In a double-insulated garden tool, this part joins the gearbox's output shaft to a flexible drive core. A motor fault could make the shaft live, and the core leads to metal that the user touches.

Datum is the shaft's front end. The shaft is 8 mm in diameter, with a 3 mm cross hole 6 mm behind its end. A fixed bearing boss stands 15.7 mm behind the end, and fixed housing ribs start 39 mm ahead of it. The core is steel wire, squared to 5.1 mm over its last 25 mm. Its end floats between 3.5 and 6.5 mm ahead of the shaft's end, sliding under load. It is pushed in blind, from the far end of a 600 mm tube.

Torque peaks at 1.5 Nm, at up to 8,500 rpm. 50,000 a year.

Shaft and core must turn together without touching electrically, so the body is flame-retardant glass-filled nylon (PA6-GF30 V0), 17 mm in diameter and 42 mm long. A closed 3 mm web separates the two bores.

The shaft enters a 14.5 mm deep bore and is held by a 3 mm spring pin through a cross hole. At 1.5 Nm each side of the pin presses with 1,500/(2 × 6) = 125 N on about 3 × 4 mm of nylon, or 10 MPa.

The core slides under load and would wear nylon. The body is therefore moulded round a hardened steel insert with the square hole. Its pocket is square, 10.4 mm across and 20 mm long, so the insert can't turn. At the core's farthest float, 17 mm of it is still in the insert.

Ahead of the insert a square funnel opens to almost 10 mm and leads the core in blind. The mould splits along the length, with a slide from each end.

The part in FreeCAD (millimetres):

```python
"""Connector. An insulating sleeve, pinned to the output shaft and moulded round the insert; a funnel leads the core in.

z runs forward from the sleeve's rear end, 14 mm behind the shaft's front end.
CONNECTOR_Z and PIN_Z alone count from a face of the gearbox, 26 mm behind the shaft's front end.
"""

from math import radians, sqrt, tan

import FreeCAD as App
import Part
from FreeCAD import Vector

SQUARE = 5.1
SHAFT_D = 8
CONNECTOR_Z = 12
CONNECTOR_D = 17
CONNECTOR_L = 42
CONNECTOR_BORE_L = 14.5
PIN_D = 3
PIN_Z = 20
BARRIER, INSERT_W, INSERT_L, INSERT_HOLE = 3, 10.4, 20, SQUARE + 0.15  # the connector's closed web is the second insulation between motor and attachment

INSERT_Z = CONNECTOR_BORE_L + BARRIER


def rounded_square(width, radius, z):
    h = width / 2
    c = h - radius
    m = c + radius / sqrt(2)
    side = Part.LineSegment(Vector(-c, -h, z), Vector(c, -h, z)).toShape()
    corner = Part.Arc(Vector(c, -h, z), Vector(m, -m, z), Vector(h, -c, z)).toShape()
    return Part.Wire([e.rotated(Vector(0, 0, 0), Vector(0, 0, 1), 90 * i) for i in range(4) for e in (side, corner)])


sleeve = Part.makeCylinder(CONNECTOR_D / 2, CONNECTOR_L)
sleeve = sleeve.makeChamfer(0.5, [e for e in sleeve.Edges if isinstance(e.Curve, Part.Circle)])

bore = Part.Face(
    Part.makePolygon(
        [
            Vector(0, 0, 0),
            Vector(SHAFT_D / 2 + 0.5, 0, 0),
            Vector(SHAFT_D / 2 + 0.03, 0, 0.8),
            Vector(SHAFT_D / 2 + 0.03, 0, CONNECTOR_BORE_L),
            Vector(0, 0, CONNECTOR_BORE_L),
            Vector(0, 0, 0),
        ]
    )
).revolve(Vector(0, 0, 0), Vector(0, 0, 1), 360)

insert_body = Part.Face(rounded_square(INSERT_W, 2.5, INSERT_Z)).extrude(Vector(0, 0, INSERT_L))

funnel_l = CONNECTOR_L - INSERT_Z - INSERT_L
mouth = INSERT_HOLE + 2 * funnel_l * tan(radians(27))
funnel = Part.makeLoft(
    [
        rounded_square(INSERT_HOLE, 0.4, INSERT_Z + INSERT_L),
        rounded_square(mouth, 0.4, CONNECTOR_L),
    ],
    True,  # solid
    True,  # ruled
)

pin = Part.makeCylinder(PIN_D / 2, CONNECTOR_D + 1, Vector(0, -(CONNECTOR_D + 1) / 2, PIN_Z - CONNECTOR_Z), Vector(0, 1, 0))

result = sleeve.cut(bore).cut(insert_body).cut(funnel).cut(pin)
Part.show(result)
```
